- Job: the pivot by which a counterbalance cylinder pulls on a robot's link arm.
- Datum: the machined outer face of the arm's fork, on a boss 84 mm across with solid metal round the bore.
- The bore is 48 mm in diameter and 114 deep, with a closed end. The fork is open from 28 to 88 mm.
- A roller bearing of 40 x 68 x 38 mm sits in the gap, with its middle at 58 mm. It needs 1 mm of float each way.
- From 78 mm to the floor a bush narrows the bore to 40 mm.
- Load: 55 kN across the pin, always pulling, while the arm swings through 135 degrees.
- It must come out from the open side for service.
- Dust and splashes; 500 needed a year.

A pin held at both ends bends far less than one that overhangs, so this one runs through the bearing into the bush. With supports centred at 14 and 100 mm, 55 kN, spread over the bearing's width, gives about 920 N m. On 40 mm that is 147 MPa, which suits 42CrMo4.

It is turned in one piece with two steps. The first, 47.96 mm in diameter, fills the outer bore and ends at 38 mm; its shoulder stands 1 mm from the bearing and limits its float. The second, 39.98 mm, slides through bearing and bush. Both are slip fits, but the cylinder never stops pulling: before the pin is drawn, the arm must be propped, the cylinder slung, since its rod end hangs on this pin alone, and its oil let down until the pressure is zero. A plain head would give a tool no hold, since it lies flat on a wider boss, so it has an M12 thread in its centre, 24 mm deep, for a slide hammer.

The tip ends at 112 mm, 2 mm short of the floor, so that the head always seats first. The head is 80 x 8 mm and has four holes for M6 screws on a 64 mm circle. They only keep the pin in; the bores carry the pull. The steel is blackened.

CAD program (OpenSCAD, mm):

```openscad
// Crank pin. z = 0 is the head's outer face, and z runs into the bore; the arm's machined face, the brief's datum, lies at z = 8.

$fn = 96;

CLEARANCE = 6.6;  // for M6
EAR_FACE = -358;
BALANCER_Y = -300;
CRANK_BEARING = [40, 68, 38];  // bore, outside, width
CRANK_BORE = 48;
CRANK_FLOAT = 1;  // the bearing floats each way between machined faces; the fork stays as cast
CRANK_PIN_LENGTH = 112;
CRANK_PIN_RING = [4, 64];  // count, circle
CRANK_SHOULDER = BALANCER_Y - EAR_FACE - CRANK_BEARING[2] / 2 - CRANK_FLOAT;

HEAD_D = 80;
HEAD = 8;
EDGE = 0.8;
eps = 0.5;

module circle_of(ring) {
    for (k = [0 : ring[0] - 1])
        rotate([0, 0, (k + 0.5) * 360 / ring[0]])
            translate([ring[1] / 2, 0, 0])
                children();
}

// A drilled hole with a pointed end, running up from z = 0.
module hole(d, depth) {
    r = d / 2;
    rotate_extrude()
        polygon([[0, -eps], [r, -eps], [r, depth], [0, depth + 0.6 * r]]);
}

// The turned outside, with every outer corner broken.
module turned() {
    head = HEAD_D / 2;
    seat = (CRANK_BORE - 0.04) / 2;
    journal = (CRANK_BEARING[0] - 0.02) / 2;
    shoulder = HEAD + CRANK_SHOULDER;
    end = HEAD + CRANK_PIN_LENGTH;
    rotate_extrude()
        polygon([
            [0, 0],
            [head - EDGE, 0], [head, EDGE],
            [head, HEAD - EDGE], [head - EDGE, HEAD],
            [seat, HEAD],
            [seat, shoulder - EDGE], [seat - EDGE, shoulder],
            [journal, shoulder],
            [journal, end - EDGE], [journal - EDGE, end],
            [0, end]
        ]);
}

module crank_pin() {
    difference() {
        turned();

        // retaining screws
        circle_of(CRANK_PIN_RING)
            hole(CLEARANCE, 8.5);

        // pulling thread: M12, for a slide hammer
        hole(10.2, 27.5);
        translate([0, 0, -eps])
            cylinder(d = 12, h = 24 + eps);
    }
}

crank_pin();
```
